Fifty a year are needed of the large gear that drives the hollow reducer of a robot's column. It meshes with a 31-tooth pinion of module 1.5, 20° pressure angle, on 108 mm centres, and backlash in the mesh may be 0.1 mm. The datum is the underside of the reducer's input flange, which is 118 mm across and 8 mm thick, with six M5 threads on a 104 mm circle. The pinion's teeth reach from 10 mm below it to 9 mm above. A ball bearing of 70 mm bore and 10 mm width sits from 16 to 26 mm below and steadies the gear. A 55 mm tube turns through the middle at another speed. The gear passes 14 N m steadily and 36 N m at peak, at up to 815 rpm, in grease.

On 108 mm centres, module 1.5 and 31 teeth leave 113 for this gear. The load is light: 36 N m at a pitch radius of 84.75 mm is 425 N on the teeth. What matters is that they run true and keep their backlash for years.

I therefore use 42CrMo4 bar, quenched and tempered before cutting. Register and journal are ground in one holding, the teeth are hobbed last, true to them, and the gear is then nitrided. Nitriding needs no quench, so the teeth stay where they were cut.

The tooth ring is 16 mm wide, inside the pinion's 19 mm, so small errors in height do no harm. A recess of 118 mm, 7 mm deep, centres it on the reducer's flange, and the six screws clamp a 9 mm web. Below, a hub carries the 70 mm journal with a 75 mm shoulder for the bearing. The 59 mm bore leaves 2 mm round the turning tube.

The model, in CadQuery:

```python
"""Centre gear. z = 0 is the underside of the tooth ring and z runs up; the underside of the reducer's input flange, the datum, lies at z = 9."""

import math
import cadquery as cq

CLEARANCE = {3: 3.4, 4: 4.5, 5: 5.5, 6: 6.6, 8: 9, 10: 11}
LEAD_IN = 0.5
BEARING_JOURNAL = 0.01
HUB_D = 118
HUB_PCD = 104
HUB_DEPTH = 47
PEDESTAL_TOP = 386
SEAT_Z = PEDESTAL_TOP - 1
MODULE = 1.5
GEAR_TEETH = 113
BACKLASH = 0.05
J1_MOTOR_Z = 300
GEAR_WIDTH, GEAR_PILOT, GEAR_BORE, GEAR_SHOULDER = 16, 7, 59, 75
GEAR_Z = SEAT_Z - HUB_DEPTH + GEAR_PILOT - GEAR_WIDTH
CASE_FLOOR = 22
GEAR_BEARING = (70, 90, 10)  # the centre gear runs between this bearing and the reducer's own
GEAR_BEARING_Z = J1_MOTOR_Z + CASE_FLOOR - GEAR_BEARING[2]


def gear_outline(plane, teeth):
    """Involute teeth of 20 degrees, the first on the x axis."""
    pitch_r, pressure = MODULE * teeth / 2, math.radians(20)
    base_r, tip_r, root_r = pitch_r * math.cos(pressure), pitch_r + MODULE - 0.02, pitch_r - 1.25 * MODULE

    def flank(r, tooth, side):
        roll = math.acos(base_r / r)
        half = (math.pi * MODULE / 2 - BACKLASH) / (2 * pitch_r) + math.tan(pressure) - pressure - math.tan(roll) + roll
        angle = 2 * math.pi * tooth / teeth + side * half
        return r * math.cos(angle), r * math.sin(angle)

    outline = plane.moveTo(*flank(root_r, 0, -1))
    for k in range(teeth):
        if k:
            outline = outline.lineTo(*flank(root_r, k, -1))
        outline = (
            outline.threePointArc(flank(pitch_r, k, -1), flank(tip_r, k, -1))
            .lineTo(*flank(tip_r, k, 1))
            .threePointArc(flank(pitch_r, k, 1), flank(root_r, k, 1))
        )
    return outline.close()


GEAR_TIP_R, GEAR_JOURNAL_R, GEAR_HUB_END = MODULE * (GEAR_TEETH / 2 + 1), (GEAR_BEARING[0] + BEARING_JOURNAL) / 2, GEAR_BEARING_Z - GEAR_Z
GEAR_SECTION = [
    (GEAR_BORE / 2, GEAR_HUB_END + LEAD_IN),
    (GEAR_BORE / 2 + LEAD_IN, GEAR_HUB_END),
    (GEAR_JOURNAL_R - 1, GEAR_HUB_END),
    (GEAR_JOURNAL_R, GEAR_HUB_END + 1),
    (GEAR_JOURNAL_R, GEAR_HUB_END + GEAR_BEARING[2]),
    (GEAR_SHOULDER / 2, GEAR_HUB_END + GEAR_BEARING[2]),
    (GEAR_SHOULDER / 2, -2),
    (GEAR_SHOULDER / 2 + 2, 0),
    (GEAR_TIP_R - 1, 0),
    (GEAR_TIP_R, 1),
    (GEAR_TIP_R, GEAR_WIDTH - 1),
    (GEAR_TIP_R - 1, GEAR_WIDTH),
    (HUB_D / 2 + LEAD_IN, GEAR_WIDTH),
    (HUB_D / 2, GEAR_WIDTH - LEAD_IN),
    (HUB_D / 2, GEAR_WIDTH - GEAR_PILOT),
    (GEAR_BORE / 2, GEAR_WIDTH - GEAR_PILOT),
]

blank = cq.Workplane("XZ").polyline(GEAR_SECTION).close().revolve(360, (0, 0, 0), (0, 1, 0))
teeth = gear_outline(cq.Workplane("XY", origin=(0, 0, GEAR_HUB_END)), GEAR_TEETH).extrude(GEAR_WIDTH - GEAR_HUB_END)
screw_holes = cq.Workplane("XY").polarArray(HUB_PCD / 2, 0, 360, 6).circle(CLEARANCE[5] / 2).extrude(GEAR_WIDTH)

result = teeth.intersect(blank).cut(screw_holes)
```
